A switch's handle shaft can turn 40 degrees clockwise, seen from the front, before it drives the actuator around it, and something must bring it back through that free travel after each of 2,000 operations, with a torque the hand hardly notices. Heights are from the front face of the actuator's plate. The shaft is 10.8 mm thick. The actuator's pin stands 12 mm from the shaft's axis and is 7.4 mm thick at 1.8 mm height. The shaft has a keyway that starts 6.2 mm up and runs down past the plate, 35 degrees wide, with its floor 3.5 mm from the axis; at rest its nearer flank is 80 degrees clockwise from the pin. One is needed per switch, 30,000 a year.

The space is a narrow ring between shaft and pin, which suits a torsion spring coiled round the shaft. It is bent from 1.1 mm stainless 301 wire, which needs no plating.

The coil has 2.6 turns at 13 mm mean diameter, so its bore is 11.9 mm and clears the shaft by about 0.5 mm. A straight leg lies against the pin. The other end is bent inward and pushes on the keyway's flank, so neither end needs a fastener.

The coil is wound so that the free travel opens it. Wound the other way it would tighten toward the shaft.

Its rate is 190,000 x 1.1⁴ / (64 x 13 x 2.6) = 129 N mm per radian. Over 40 degrees that adds 90 N mm, about 0.1 N m at the handle, and 32 x 90 / (π x 1.1³) = 690 MPa in the wire. The preload comes on top, and has to be settled by test against the friction of shaft and handle.

The model, in CadQuery:

```python
"""Return spring, drawn as fitted, at rest; free, it is wound further by the preload.

Origin on the shaft's axis, 1.8 mm in front of the front face of the actuator's plate; Z to the front.
"""

from math import asin, atan2, cos, degrees, radians, sin, tan
import cadquery as cq

THROW = 90
LUG_ANGLE = 70
PLATE_Z = (-21.5, -17.5)
DRIVE_R, BALL_R, BALL_Z, DRIVE_TAPER, DRIVE_FILLET = 12, 3, -6, 4, 1.8
RETURN_WIRE, RETURN_R, RETURN_PITCH, RETURN_LEG, RETURN_BEND, RETURN_TIP = 1.1, 6.5, 1.3, 4.5, 1.8, 1.2


def polar(r, angle):
    return r * cos(radians(angle)), r * sin(radians(angle))


RETURN_Z = PLATE_Z[1] + DRIVE_FILLET
RETURN_PIN_R = BALL_R + (BALL_Z - RETURN_Z) * tan(radians(DRIVE_TAPER))
RETURN_START = THROW / 2 + degrees(asin((RETURN_BEND + RETURN_WIRE / 2 + RETURN_PIN_R) / DRIVE_R))
RETURN_END = -LUG_ANGLE / 2 - degrees(atan2(RETURN_BEND + RETURN_WIRE / 2, RETURN_R - RETURN_BEND - RETURN_TIP))
RETURN_WRAP = 3 * 360 + RETURN_END - RETURN_START


def return_path():
    """A leg on the drive pin, coils round the control shaft, and an end bent into its keyway."""
    coil = cq.Wire.makeHelix(RETURN_PITCH, RETURN_PITCH * RETURN_WRAP / 360, RETURN_R).Edges()[0]
    leg = cq.Edge.makeLine(
        cq.Vector(RETURN_R + RETURN_BEND + RETURN_LEG, -RETURN_BEND, 0),
        cq.Vector(RETURN_R + RETURN_BEND, -RETURN_BEND, 0),
    )
    leg_bend = cq.Edge.makeTangentArc(leg.endPoint(), cq.Vector(-1, 0, 0), coil.startPoint())
    end, along, inward = coil.endPoint(), coil.tangentAt(1), cq.Vector(*polar(-1, RETURN_WRAP), 0)
    bend_end = end + (along + inward) * RETURN_BEND
    bend = cq.Edge.makeTangentArc(end, along, bend_end)
    tip = cq.Edge.makeLine(bend_end, bend_end + inward * RETURN_TIP)
    return cq.Wire.assembleEdges([leg, leg_bend, coil, bend, tip])


path = cq.Workplane(obj=return_path())
result = (
    cq.Workplane("ZY", origin=(RETURN_R + RETURN_BEND + RETURN_LEG, -RETURN_BEND, 0))
    .circle(RETURN_WIRE / 2)
    .sweep(path, transition="transformed")
)
```
